Two small counters share a frame, and at reset their six pinions leave the digit wheels and must be held square until they mesh again. The pinions stand in two rows, 10.96 mm above and below the frame's centre line, with axes 7.9 mm from its flat web. In each row they are 8.2 mm apart. Each has a 3.1 mm square, 3.85 mm long. In mesh the squares must turn freely. At reset all axes move 3.8 mm towards the web and 0.9 mm upwards. Two M2 screws on the centre line, midway between the pinions, are available. Expect tens of thousands of resets, dry. 3,000 gauges a year take one set each.

Something springy has to lie flat behind each square, touch nothing in use and yield about 3 mm at reset. One strip does it for all six: a centre band with three leaves up and three down, laser-cut from stainless spring steel 301 and bent.

Each leaf is 2 mm wide. It leaves the band at 45°, rises 5.6 mm and then runs parallel to the web from 8 to 13.5 mm off the centre line, behind the pinion. There it clears the turning square's corners by 0.05 mm. When the pinion backs into it, the leaf presses on a flat and squares it. The strip is only 0.05 mm thick, because the lower pinions move towards the leaves' roots and bend them most. I estimate 0.4 % strain there, still to be tested. Two 2.2 mm holes take the screws.

The part in CadQuery (millimetres):

```python
"""Aligning comb. Its origin lies on the frame's web, at the left wall."""

from math import sqrt
import cadquery as cq

REAR = -17
COUNTER_Y = 4
FRAME_W = 28.9
FRAME_WEB = 3.3
DIGIT_GEAR_R, CARRY_PINION_R = 0.7 * 20 / 2, 0.7 * 8 / 2
DIGIT_PITCH = 8.2
GEAR_W, DRUM_END = 1.2, 1.2 + 3.3  # gear, figures
DIGITS = [FRAME_W - k * DIGIT_PITCH for k in (3, 2, 1)]
MESH = DIGIT_GEAR_R + CARRY_PINION_R
SQUARE = 3.1
LEAF_T, LEAF_W, LEAF_BEND, LEAF_ROOT, LEAF_KNEE, LEAF_END = 0.05, 2, 0.5, 2.4, 8, 13.5
LEAF_RISE = COUNTER_Y - MESH - SQUARE / sqrt(2) - 0.05 - LEAF_T - REAR - FRAME_WEB
LEAVES = [x + (GEAR_W + DRUM_END) / 2 for x in DIGITS]
COMB_SCREWS = [(a + b) / 2 for a, b in zip(LEAVES, LEAVES[1:])]

half = [(LEAF_T / 2, LEAF_ROOT), (LEAF_T / 2 + LEAF_RISE, LEAF_KNEE), (LEAF_T / 2 + LEAF_RISE, LEAF_END)]
points = [(y, -z) for y, z in half[::-1]] + half
path = cq.Wire.makePolygon([cq.Vector(0, y, z) for y, z in points]).fillet(LEAF_BEND + LEAF_T / 2)
leaf = cq.Workplane("XY", origin=(0, half[-1][0], -LEAF_END)).rect(LEAF_W, LEAF_T).sweep(path)

comb = cq.Workplane("XY", origin=(LEAVES[1], LEAF_T / 2, 0)).box(
    LEAVES[2] - LEAVES[0] + LEAF_W, LEAF_T, 2 * LEAF_ROOT - 1
)
for x in LEAVES:
    comb = comb.union(leaf.translate((x, 0, 0)))

screws = cq.Workplane("XZ").pushPoints([(x, 0) for x in COMB_SCREWS]).circle(2.2 / 2).extrude(1, both=True)
result = comb.cut(screws)
```
